This plate is the foot of a welding robot's stand and spreads its load on a workshop floor. Measured from the plate's centre, the floor has four M20 anchors at ±340 mm both ways. A steel tube, 219 mm outside with an 8 mm wall, stands upright on the centre and must become one rigid piece with the plate. In a hard stop the robot tips the stand with up to 3 kN m in any direction. The stand works indoors among weld spatter. We need 3,000 a year.

The worst tilt is across the corners, where one anchor takes the pull: 3000 N m / 0.962 m = 3.1 kN. Its lever to the tube's wall is 481 − 110 = 371 mm, which gives about 1160 N m. If only a strip as wide as the tube carries that, a 20 mm plate sees 1,160,000 / (219 × 20² / 6) = about 80 MPa, little over a third of the yield of S235. That steel also welds readily to the tube.

The plate is 730 mm square, so each anchor stands 25 mm from the edges and has room for its washer. The holes are 22 mm, which leaves 1 mm all round for anchors set slightly out of place. The corners have a 20 mm radius. Outline and holes are all cut through, so one laser cut makes the whole piece, without any milling.

The model, in FreeCAD:

```python
"""Floor plate."""

import FreeCAD as App
import Part
from FreeCAD import Vector


def corners_of(w, h, u=0, v=0):
    return [(u + i * w / 2, v + j * h / 2) for i, j in ((-1, -1), (1, -1), (1, 1), (-1, 1))]


PLATE_T = 20
FLOOR_W, ANCHOR_SQUARE, ANCHOR_D = 730, 680, 22
CORNER_R = 20

plate = Part.makeBox(FLOOR_W, FLOOR_W, PLATE_T, Vector(-FLOOR_W / 2, -FLOOR_W / 2, 0))
upright = [e for e in plate.Edges if abs(e.CenterOfMass.z - PLATE_T / 2) < 1e-6]
plate = plate.makeFillet(CORNER_R, upright)

holes = [
    Part.makeCylinder(ANCHOR_D / 2, PLATE_T + 2, Vector(x, y, -1))
    for x, y in corners_of(ANCHOR_SQUARE, ANCHOR_SQUARE)
]

result = plate.cut(holes)
Part.show(result)
```
